A vertical spindle drives the tray of a tube mixer round a circle 3.6 mm across, at up to 2,500 rpm. Heights are from the top face of its upper bearing.

- Two 6203 bearings (bore 17 mm), with outer end faces at 0 and -46 mm. The base plate lies at -50 mm.
- A belt pulley, bore 17 mm, from 4 to 20 mm, and a counterweight, bore 17 mm, from 20 to 36 mm. Both are held by set screws; the counterweight must stay opposite the throw.
- The tray's 6001 bearing (bore 12 mm) from 55.5 to 63.5 mm. The tray is carried elsewhere, so this bearing must be free to slide along the spindle. The tray's floor is at 69 mm.
- Throw 1.8 mm, within 0.02 mm of the tray's other cranks.
- Worst side load from the tray: 580 N.
- 1,000 a year.

The highest stress is where the crank pin leaves the shaft. The load acts 23.5 mm above that point, so a 12 mm pin sees 580 x 23.5 / 169 mm³ = 81 MPa, which C45 steel carries easily. A pin 1.8 mm off the axis and 12 mm across also still lies within the end of the 17 mm neck, so the shaft needs no web.

All of it is turned from one bar, the pin in offset jaws, but for the flat, which is milled; then it is blackened. A 22 mm collar, 4 mm high, rests on the upper bearing and sets the pulley's height. A circlip groove below the lower bearing keeps the spindle from lifting; the end stops 0.9 mm above the base.

The journals are 16.98 mm, as the inner rings of the 6203 bearings are bonded on with bearing retainer, without which they would rattle. The pin is 11.99 mm and stays dry, so that the tray's bearing slides. A flat 0.5 mm deep, on the pin's side, takes the set screws and fixes the counterweight's angle.

The model, in build123d:

```python
"""Spindle."""

from collections import namedtuple
from build123d import *

FOOT_H = 14
BASE_T = 10
BASE_TOP = FOOT_H + BASE_T
EDGE = 0.5
Bearing = namedtuple("Bearing", "bore outside width ring shoulder fit tight")  # its seat is drawn in the middle of the fit's band
Clip = namedtuple("Clip", "d groove slot t edge lug b hole gap")
B6001 = Bearing(12, 28, 8, 17, 24, "P7", 0.025)  # P7 is a grade tighter than N7, for seats in warm aluminium
B6203 = Bearing(17, 40, 12, 24.4, 35, "P7", 0.03)
SPINDLE_CLIP = Clip(17, 16.2, 1.1, 1, 2, 3.8, 2.3, 1.7, 3.3)
SLIDING, FLOATING = 0.02, 0.01  # f6 for inner rings that are bonded on, g6 for the crank pin
RECESS = 4  # of the lower bearing in the spindle housing
THROW = 1.8  # half the orbit
FLAT = 0.5
PULLEY_FACE = 7
PULLEY_FLANGE = 1
PULLEY_HUB = 7
HOUSING_H = 50
SPINDLE_COLLAR = 22
SPINDLE_COLLAR_H = 4
SPINDLE_Z, PULLEY_HALF = BASE_TOP + HOUSING_H, PULLEY_FACE / 2 + PULLEY_FLANGE
BELT_Z = SPINDLE_Z + SPINDLE_COLLAR_H + PULLEY_HUB + PULLEY_HALF
WEIGHT_H = 16
WEIGHT_Z = BELT_Z + PULLEY_HALF
SPINDLE_NECK, PIN_L = WEIGHT_Z + WEIGHT_H - SPINDLE_Z, 29  # the crank pin floats in the tray's bearing and carries no weight
UP = (Align.CENTER, Align.CENTER, Align.MIN)
FLIP = Rot(180, 0, 0)


def turned(*outline):
    """A body of revolution about z from its (radius, height) corners."""
    with BuildPart() as body:
        with BuildSketch(Plane.XZ):
            Polygon(*outline, align=None)
        revolve(axis=Axis.Z)
    return body.part


def journal(clip, length):
    """It runs up through bearings of this length, and ends beyond the groove of their circlip."""
    r, floor, flank = (clip.d - SLIDING) / 2, clip.groove / 2, length + clip.slot
    end = flank + clip.edge
    return turned((0, 0), (r, 0), (r, length), (floor, length), (floor, flank), (r, flank), (r, end - EDGE), (r - EDGE, end), (0, end))


with BuildPart() as spindle:
    Cylinder((B6203.bore - SLIDING) / 2, SPINDLE_NECK, align=UP)
    chamfer(spindle.edges().group_by(Axis.Z)[-1], EDGE)
    with Locations((B6203.bore / 2 - FLAT, 0)):  # flat for the set screws
        Box(FLAT, B6203.bore, SPINDLE_NECK, align=(Align.MIN, Align.CENTER, Align.MIN), mode=Mode.SUBTRACT)
    Cylinder(SPINDLE_COLLAR / 2, SPINDLE_COLLAR_H, align=UP)
    add(FLIP * journal(SPINDLE_CLIP, HOUSING_H - RECESS))
    with Locations((THROW, 0, SPINDLE_NECK)):
        Cylinder((B6001.bore - FLOATING) / 2, PIN_L, align=UP)
    chamfer(spindle.edges().group_by(Axis.Z)[-1], EDGE)

result = spindle.part
```
